Sill under a furnace's fold-down door, with the controller's panel below it. Origin: bench, front's middle; y back, z up, mm.

The door swings about y 15, z 147 and keeps 27 away from that axis. Its 4 mm arms at x ±143 rise through the sill, z 166, between y 13 and 60. Through it also pass 18 mm springs, centred on x ±143 behind y 27, and pins, x ±129 to ±153, at y 52.4 to 57.3.

Cheek seats carry the sill at z 165, x 122 to 148, fixed at x ±133, y 15. Front frame: y 65. Side posts: x ±154.5. Base: underside z 12, fixed at x 0, ±110, y 27. Feet: 25 across, x ±160, y 33.

The controller's rim, 226 × 71, centres on x 0, z 78.5, facing 11° upward. Its body, 184.4 × 69.6, centres on x 15; its port, under 58 high, reaches x −107.

A hand leans on the sill with 80 N. Ethanol wipes. 1,000 a year.

Sill and panel are one folded sheet, which saves a screwed joint across the front. It is 1 mm stainless 304, laser-cut and bent.

The sill's front edge lies inside the door's 27 mm sweep with more than 3 mm to spare. Its front fold is 30 mm deep. Between the cheeks, 244 mm apart, this fold alone would carry the 80 N at 80 × 244 / 4 / 150 = 33 MPa. Below it the sheet steps back by 22 mm, then slopes forward at 11° to face the user. The bend at that step is stitched: five 50 mm slots leave 58 of 308 mm to fold, so it needs about a fifth of the force.

The openings for the arms are 10 mm wide in front and widen behind for springs and pins, with 1.2 mm or more to spare. The controller's opening leaves 0.3 mm beside its body and 0.15 mm above and below, so it locates the controller. The sill's screws are covered by the shut door.

CAD program (CadQuery, mm):

```python
"""Control panel."""

import math
import cadquery as cq

WIDTH = 385
SKIN = 1
PLATE = 4
FOOT_H = 12
UNDER = FOOT_H - SKIN
POST_W = 38
SIDE_X = WIDTH / 2
POST_X = SIDE_X - POST_W
OPEN_X = POST_X - 0.5
FRAME_Y = 65
BASE_Y = 19
SILL_Z, SILL_LOW = 166, 136
PANEL_TOP, PANEL_LOW, PANEL_FOOT = (22, 124), (3, 28), (14, UNDER)
STITCH_L, STITCH_PITCH, STITCHES = 50, 58, 5
CLEAR = 4.8
DOOR_X = 146.5
PAN_PLAY = 0.25  # each side, so that the door slips over the arms
ARM_X = DOOR_X - SKIN - PAN_PLAY - PLATE
PIVOT_Y = 15
CHEEK_X = 122
SPRING_X = ARM_X + PLATE / 2
TOE_Y = 57
PIN_X = 129
CONTROL_W = 226
CONTROL_Z = 78.5
MODULE_W = 181
MODULE_H = 66.6
MODULE_X = 15
POCKET_W = MODULE_W + 1
POCKET_H = MODULE_H + 0.6
POCKET_WALL = 1.2
CAP_W = 13
USB_X = -100.5
PCB_H = 58
SLOPE = math.atan2(PANEL_TOP[0] - PANEL_LOW[0], PANEL_TOP[1] - PANEL_LOW[1])
CONTROL = cq.Plane(
    origin=(0, PANEL_LOW[0] + (CONTROL_Z - PANEL_LOW[1]) * math.tan(SLOPE), CONTROL_Z),
    xDir=(1, 0, 0),
    normal=(0, -math.cos(SLOPE), math.sin(SLOPE)),
)
BOTH = (-1, 1)

SILL_SCREWS = [(s * (CHEEK_X + 11), PIVOT_Y) for s in BOTH]  # reached with the door open
PANEL_SCREWS = [(x, BASE_Y + 8) for x in (-110, 0, 110)]


def block(x, y, z):
    """A box between the limits x, y and z."""
    return (
        cq.Workplane("XY")
        .box(abs(x[1] - x[0]), abs(y[1] - y[0]), abs(z[1] - z[0]), centered=False)
        .translate((min(x), min(y), min(z)))
    )


def holes(points, z, d, reach=7):
    return cq.Workplane("XY", origin=(0, 0, z)).pushPoints(points).circle(d / 2).extrude(reach, both=True)


def folded(corners, start, end, t=SKIN):
    """Bent sheet: the corners trace one face, and the metal lies on their left."""
    face = [cq.Vector(*corner) for corner in corners]
    lefts = [cq.Vector(a.y - b.y, b.x - a.x).normalized() for a, b in zip(face, face[1:])]
    back = [p + (a + b) * (t / (1 + a.dot(b))) for p, a, b in zip(face, [lefts[0], *lefts], [*lefts, lefts[-1]])]
    outline = cq.Sketch().polygon([(p.x, p.y) for p in [*face, *back[::-1], face[0]]])
    for p, q, a, b in zip(face[1:], back[1:], lefts, lefts[1:]):
        outside, inside = (p, q) if a.cross(b).z > 0 else (q, p)
        for corner, radius in ((outside, 2 * t), (inside, t)):
            nearest = cq.selectors.NearestToPointSelector((corner.x, corner.y, 0))
            outline = outline.reset().vertices(nearest).fillet(radius)
    return cq.Workplane("YZ", origin=(start, 0, 0)).placeSketch(outline.reset()).extrude(end - start)


def toward(a, b):
    """The point 1 mm from a on the way to b."""
    length = math.dist(a, b)
    return (a[0] + (b[0] - a[0]) / length, a[1] + (b[1] - a[1]) / length)


stitch = folded(
    [toward(PANEL_TOP, (0, SILL_LOW)), PANEL_TOP, toward(PANEL_TOP, PANEL_LOW)],
    -STITCH_L / 2,
    STITCH_L / 2,
)
panel = folded(
    [(FRAME_Y - 3, SILL_Z), (0, SILL_Z), (0, SILL_LOW), PANEL_TOP, PANEL_LOW, PANEL_FOOT, (BASE_Y + 14, UNDER)],
    -OPEN_X,
    OPEN_X,
)
panel = panel.union(folded([(FRAME_Y, 138), (FRAME_Y, SILL_Z), (50, SILL_Z)], -90, 90))
for i in range(STITCHES):
    panel = panel.cut(stitch.translate(((i - (STITCHES - 1) / 2) * STITCH_PITCH, 0, 0)))

for s in BOTH:  # slots for the arms, wider behind for the springs and pins
    panel = (
        panel
        .cut(block((s * (SPRING_X - 5), s * (SPRING_X + 5)), (8, FRAME_Y), (SILL_Z - SKIN, SILL_Z)))
        .cut(block((s * (SPRING_X - 10.5), s * OPEN_X), (23, FRAME_Y), (SILL_Z - SKIN, SILL_Z)))
        .cut(block((s * (PIN_X - 2), s * OPEN_X), (TOE_Y - 6, TOE_Y + 2), (SILL_Z - SKIN, SILL_Z)))
        .cut(block((s * (OPEN_X - 10), s * OPEN_X), (BASE_Y + 1, FRAME_Y), (UNDER, FOOT_H)))  # room for the feet
    )

# the first opening locates the controller by its body
for x, width, height in (
    (MODULE_X, POCKET_W + 2 * POCKET_WALL + 0.6, POCKET_H + 2 * POCKET_WALL + 0.3),
    (USB_X - CAP_W / 2 - 1 + CONTROL_W / 4, CONTROL_W / 2, PCB_H),
):
    opening = cq.Sketch().rect(width, height).vertices().fillet(1).reset()
    panel = panel.cut(cq.Workplane(CONTROL).center(x, 0).placeSketch(opening).extrude(-SKIN))

panel = panel.cut(holes(PANEL_SCREWS, UNDER, CLEAR))
panel = panel.cut(holes(SILL_SCREWS, SILL_Z, CLEAR + 0.7))

result = panel
```
